The last gear of a robot's wrist turns the tool's housing by ±120° and is also that housing's pivot on one side, with 1,000 N m in steady use and 2,000 N m in peaks. Outward from the wrist's middle plane along the pivot, the housing ends at 94 mm with a 90.1 mm recess 5 deep, eight M10 threads on a 66 circle and three 12 mm dowels on a 30 circle, one of them at an angle midway between two threads; a shaft seal for 90 mm runs at 100 to 107, and a taper roller bearing 90 x 125 x 23 ends at 134. The driving pinion has 19 teeth of module 3, 20°, shift +0.2, lies between 135.5 and 169, and is 114 mm off; another wheel passes at 169. It runs in oil, and 1,500 a year are needed.

Gear and pivot are one piece, because a joint between them would have to carry 2,000 N m in the little space outside the bearing. The material is 16MnCr5, hobbed, case-hardened and ground on flanks and journal.

The pinion's 19 teeth and the 114 mm centre distance fix 57 teeth, for 3:1, with a shift of -0.2. At 1,000 N m the teeth carry 1,000 / 0.0855 = 11.7 kN, over a 32 mm face. The face ends at 168 mm, 1 mm short of the passing wheel.

The journal is 90.03 mm, a press fit in the bearing, and runs on through the seal into the housing's recess. The seal's lip measures about 88.4 mm before it is stretched. With a chamfer of only 0.5 mm, like the piece's other edges, the journal's end would still be 89 mm across and could cut the lip or fold it over on the way in. So this chamfer is 1.5 mm, down to 87 mm, with its edges rounded to 0.5 mm. A 102 mm collar at 134 mm pushes the bearing's inner ring home as the screws are tightened.

Eight M10 screws go through the whole piece. Their heads are sunk 25 mm into the gear, so nothing stands proud. Three reamed holes take the dowels, which back up the screws' friction in peaks. All these holes let the gears' oil through to the joint in the recess, which lies beyond the seal, so the joint is bedded in flange sealant when the wheel is screwed on.

The model, in FreeCAD:

```python
"""Tilt wheel."""

import math

import FreeCAD as App
import Part
from FreeCAD import Vector

CLEAR = {10: 11}
HEAD = {10: (16, 8)}  # ISO 4762: across, key
PRESS = 0.03
DOWEL_PLAY = 0.04
SET = 0.01
SPIGOT = 5
GEAR_WALL = 134
TILT_HALF = 94
TILT_SCREWS = (66, 8, 22.5)
TILT_DOWELS = (30, 3)
LIP_LEAD, LIP_ROUND = 1.5, 0.5  # the chamfer that enters the shaft seal's lip, which is about 88.4 across, and the radius of its edges


def polar(r, angle, z=0):
    return Vector(r * math.cos(math.radians(angle)), r * math.sin(math.radians(angle)), z)


def ring(d, count, start=0, z=0):
    """Evenly spaced places on a pitch circle."""
    return [polar(d / 2, start + 360 * k / count, z) for k in range(count)]


def turned(profile):
    """A body of revolution about the z axis, from (diameter, height)."""
    points = [Vector(d / 2, 0, z) for d, z in profile]
    section = Part.Face(Part.makePolygon(points + points[:1]))
    return section.revolve(Vector(0, 0, 0), Vector(0, 0, 1), 360)


def tip(gear):
    module, teeth, shift, _ = gear
    return module * (teeth + 2 + 2 * shift)


def cut_teeth(blank, gear, low, high):
    """Involute teeth of 20 degrees in a turned blank; one tooth points along x."""
    m, count, shift, backlash = gear
    pressure = math.radians(20)
    base, root, past = m * count / 2 * math.cos(pressure), m * (count / 2 - 1.25 + shift), tip(gear) / 2 + 0.1

    def involute(a):
        return math.tan(a) - a

    def half(r):
        return math.degrees((m * (math.pi / 2 + 2 * shift * math.tan(pressure)) - backlash) / (m * count)
                            + involute(pressure) - involute(math.acos(min(base / r, 1))))

    def at(r, way, k):
        return polar(r, 360 * k / count + way * half(r), low)

    radii = [root + (past - root) * t for t in (0, 0.45, 1)]
    edges = []
    for k in range(count):
        rising = [at(r, -1, k) for r in radii]
        falling = [at(r, 1, k) for r in reversed(radii)]
        edges += [
            Part.Arc(*rising).toShape(),
            Part.LineSegment(rising[-1], falling[0]).toShape(),
            Part.Arc(*falling).toShape(),
            Part.LineSegment(falling[-1], at(root, -1, (k + 1) % count)).toShape(),
        ]
    teeth = Part.Face(Part.Wire(edges)).extrude(Vector(0, 0, high - low))
    gaps = Part.makeCylinder(past + 2, high - low, Vector(0, 0, low)).cut(teeth)
    return blank.cut(gaps)


TILT_JOURNAL = 90 + PRESS  # taper roller bearing 32918
TILT_WHEEL_SEAT = 143

g = (3, 57, -0.2, SET)  # module, teeth, shift, backlash
low, high = 136, 168
end = TILT_HALF - SPIGOT
edge = 0.5

gear = turned([
    (0, end),
    (TILT_JOURNAL - 2 * LIP_LEAD, end),
    (TILT_JOURNAL, end + LIP_LEAD),
    (TILT_JOURNAL, GEAR_WALL),
    (102 - 2 * edge, GEAR_WALL),
    (102, GEAR_WALL + edge),
    (102, low),
    (tip(g) - 2 * edge, low),
    (tip(g), low + edge),
    (tip(g), high - edge),
    (tip(g) - 2 * edge, high),
    (0, high),
])
lip = [e for e in gear.Edges if isinstance(e.Curve, Part.Circle) and e.CenterOfMass.z < end + LIP_LEAD + 0.1]
gear = gear.makeFillet(LIP_ROUND, lip)
gear.rotate(Vector(0, 0, 0), Vector(0, 0, 1), 180 / g[1])  # the blank's seam falls in a gap between teeth

# hub screws
holes = [Part.makeCylinder(CLEAR[10] / 2, high - end + 2, p) for p in ring(*TILT_SCREWS, z=end - 1)]
# hub screws seats
seats = [Part.makeCylinder((HEAD[10][0] + 2) / 2, high - TILT_WHEEL_SEAT + 1, p) for p in ring(*TILT_SCREWS, z=TILT_WHEEL_SEAT)]
# dowels
dowels = [Part.makeCylinder((12 + 2 * DOWEL_PLAY) / 2, high - end + 2, p) for p in ring(*TILT_DOWELS, z=end - 1)]
for tool in holes + seats + dowels:
    gear = gear.cut(tool)

result = cut_teeth(gear, g, low, high)
Part.show(result)
```
